All supplies of a robot arm enter through one removable plate at the rear of its base. Dimensions are from the plate's centre, seen from outside.

- The base has an opening 244 x 96, M6 threads at 268 x 104, and a flat recess 294 x 134 round them.
- Two angled electrical sockets, thread M32 x 1.5, collar 38 across.
- One high-pressure water union, thread M16 x 1.5, hexagon 25 over its corners.
- One air fitting, thread M14 x 1.
- A circuit board, 120 x 80, hangs on the inside on four M3 studs, 5 long, at 110 x 70.

People pull plugs with perhaps 100 N. The room outside is wet. 60 plates a year.

The plate only has to carry threads and close a hole, so it is a flat blank, laser-cut from 5052 sheet, tapped and painted. That alloy stands the wet.

It is 290 x 130 with rounded corners, which leaves 2 mm of play in the recess. At 6 mm thick it gives the M32 sockets four turns of thread and is thicker than the board's 5 mm studs are long, so none stands out.

The board goes to the left, centred at −48, and ends 10 mm short of the nearest socket's thread. The sockets sit on the right at 38 and 100, both 18 above the middle. Their collars stay 24 mm apart, enough for the plugs' swivel heads. The water union, at 92, and the air fitting, at 52, lie 26 below the middle. All the threads clear the opening's edge.

The M3 threads run right through the plate. Left dry, they and the joint round the opening would let water in, and behind them lie the board and 400 V. So every stud, screw and fitting goes in with sealing threadlocker of medium strength, which still lets them be undone, and the plate is set on liquid gasket. The threads are kept free of paint, on which the threadlocker wouldn't cure. Whoever takes the plate off cleans both faces and lays new gasket.

The part in build123d (millimetres):

```python
"""Plug plate."""

import math
from typing import NamedTuple
from build123d import *

CUT = Mode.SUBTRACT
FOOT = (Align.CENTER, Align.CENTER, Align.MIN)
CENTRE = [(0, 0)]
CLEARANCE = {3: 3.4, 4: 4.5, 5: 5.5, 6: 6.6, 8: 9, 10: 11, 12: 13.5, 16: 17.5}  # ISO 273


class Screws(NamedTuple):
    """A pattern of cap screws: where their heads bear (z points out), and how much they clamp before the thread begins."""
    d: int
    length: int
    under: Location
    points: list
    grip: float

    def on(self, place):
        return self._replace(under=place * self.under)


def polar(r, angle, centre=(0, 0)):
    return centre[0] + r * math.cos(math.radians(angle)), centre[1] + r * math.sin(math.radians(angle))


def corners(a, b):
    return [(a / 2, b / 2), (-a / 2, b / 2), (-a / 2, -b / 2), (a / 2, -b / 2)]


def up(z):
    return Pos(0, 0, z)


PLUG_PLATE = (290, 130, 6)
PLUG_SCREWS = Screws(6, 16, up(PLUG_PLATE[2]), corners(268, 104), PLUG_PLATE[2])
SOCKETS = [(100, 18), (38, 18)]
SOCKET_D = 32
UNION_AT = (92, -26)
AIR_AT = (52, -26)
AIR_BULKHEAD = (14, -26, 12)  # M14 x 1: thread, and its two ends from the plate's outer face
BOARD_AT = (-48, 0)
BOARD_HOLES = corners(110, 70)


def disc(d, z0, z1, on=Plane.XY, at=CENTRE, mode=Mode.ADD):
    with Locations(on), Locations(*[(x, y, min(z0, z1)) for x, y in at]):
        Cylinder(d / 2, abs(z1 - z0), align=FOOT, mode=mode)


def hole(d, z0, z1, on=Plane.XY, at=CENTRE):
    disc(d, z0, z1, on, at, CUT)


def belt(circles, grow=0):
    """The outline drawn tight round circles (x, y, radius)."""
    if len(circles) == 1:
        return Face(Wire.make_circle(circles[0][2] + grow, Plane((*circles[0][:2], 0))))
    if sum(a[0] * b[1] - a[1] * b[0] for a, b in zip(circles, circles[1:] + circles[:1])) < -1e-6:
        circles = circles[::-1]
    pairs = list(zip(circles, circles[1:] + circles[:1]))
    normals = [math.degrees(math.atan2(b[1] - a[1], b[0] - a[0]) - math.acos((a[2] - b[2]) / math.dist(a[:2], b[:2]))) for a, b in pairs]
    edges = []
    for (a, b), before, after in zip(pairs, normals[-1:] + normals, normals):
        turn = (after - before) % 360
        edges.append(Edge.make_three_point_arc(*[polar(a[2] + grow, before + turn * f, a) for f in (0, 0.5, 1)]))
        edges.append(Edge.make_line(polar(a[2] + grow, after, a), polar(b[2] + grow, after, b)))
    return Face(Wire(edges))


def rounded(a, b, r, centre=(0, 0)):
    return [(centre[0] + x, centre[1] + y, r) for x, y in corners(a - 2 * r, b - 2 * r)]


def slab(outline, z0, z1, on=Plane.XY, mode=Mode.ADD):
    plane = Plane(Location(on) * up(z0))
    extrude(Location(plane) * outline, z1 - z0, dir=plane.z_dir, mode=mode)


def plate(outline, t, holes=()):
    """A flat piece; holes are (diameter, points)."""
    with BuildPart() as piece:
        slab(outline, 0, t)
        for d, points in holes:
            hole(d, 0, t, at=points)
    return piece.part


# Threads run right through: all that goes into them is sealed with threadlocker, and the plate is set on liquid gasket
spacers = [(BOARD_AT[0] + x, BOARD_AT[1] + y) for x, y in BOARD_HOLES]

result = plate(belt(rounded(*PLUG_PLATE[:2], 11)), PLUG_PLATE[2], [(CLEARANCE[6], PLUG_SCREWS.points), (SOCKET_D, SOCKETS), (16, [UNION_AT]), (AIR_BULKHEAD[0], [AIR_AT]), (3, spacers)])
```
